- Carries one moving lens of a zoom and slides without turning in a fixed tube.
- Datum: the axis of its radial drive pin; "forward" is toward the glass.
- Tube: 18 mm bore, anodised aluminium.
- Drive pin: 3.95 mm across, M2.5 stud 3.5 mm long, seated 8.5 mm from the lens axis.
- Glass: 12 mm across, 4 mm edge, its middle 10.7 mm forward. It needs 10 mm of clear opening.
- Spring: 17 mm outside, 15.6 mm inside, pushes back from the front with 0.5 to 4.9 N.
- Room: 14.7 mm forward, 9.2 mm behind.
- Lightly oiled; reflections are unwelcome.
- Two in each microscope, 6,000 a year.

Tilt of the glass is the main risk, so the sliding part is as long as the room behind allows: 17 mm, 8.5 mm either side of the pin. At 17.95 mm diameter it has 0.05 mm of play, which limits tilt to 0.05 / 17, or 0.17 degrees.

A nose 15 mm across and 5 mm long runs forward. It centres the spring, which presses on the step behind it, and it holds the glass in a 12.06 mm seat 4.8 mm deep. The front edge of the glass is 0.8 mm inside the rim, and the cell still ends 1.2 mm short of the limit.

The pin needs a square seat on a round wall, so a flat spot 5 mm across is cut down to 8.5 mm radius. The M2.5 hole runs through the 3.5 mm of wall below it.

Brass slides well in an anodised tube. It is turned, drilled and blackened.

CAD program (FreeCAD, mm):

```python
"""Lens cell."""

import FreeCAD as App
import Part
from FreeCAD import Vector

PLAY = 0.05
EDGE = 0.3
CEMENT = 0.06  # a seat is this much wider than its glass
M2_5 = 2.5
VARIATOR_D = 12
CELL_SEAT = 4.8
CELL_D = 18
CELL_L = 17
CELL_NOSE = 5
NOSE_D = 15
BORE_D = 10
PIN_SEAT = 8.5
PIN_SPOT = 5

barrel_r = (CELL_D - PLAY) / 2
nose_r = NOSE_D / 2
bore_r = BORE_D / 2
seat_r = (VARIATOR_D + CEMENT) / 2
bottom = -CELL_L / 2
shoulder = CELL_L / 2
top = shoulder + CELL_NOSE
seat = top - CELL_SEAT

# half section (r, z), with the edges broken
outside = [
    (barrel_r - EDGE, bottom),
    (barrel_r, bottom + EDGE),
    (barrel_r, shoulder - EDGE),
    (barrel_r - EDGE, shoulder),
    (nose_r, shoulder),
    (nose_r, top - EDGE),
    (nose_r - EDGE, top),
]
bore = [
    (bore_r + EDGE, bottom),
    (bore_r, bottom + EDGE),
    (bore_r, seat - EDGE),
    (bore_r + EDGE, seat),
    (seat_r, seat),
    (seat_r, top - EDGE),
    (seat_r + EDGE, top),
]

points = [Vector(r, 0, z) for r, z in outside + bore[::-1]]
section = Part.Face(Part.makePolygon(points + points[:1]))
cell = section.revolve(Vector(0, 0, 0), Vector(0, 0, 1), 360)

# pin hole through one wall, with its spot face
pin_start = Vector(PIN_SEAT + 1, 0, 0)
inward = Vector(-1, 0, 0)
cell = cell.cut(Part.makeCylinder(PIN_SPOT / 2, 1, pin_start, inward))
cell = cell.cut(Part.makeCylinder(M2_5 / 2, 6, pin_start, inward))

result = cell
Part.show(result)
```
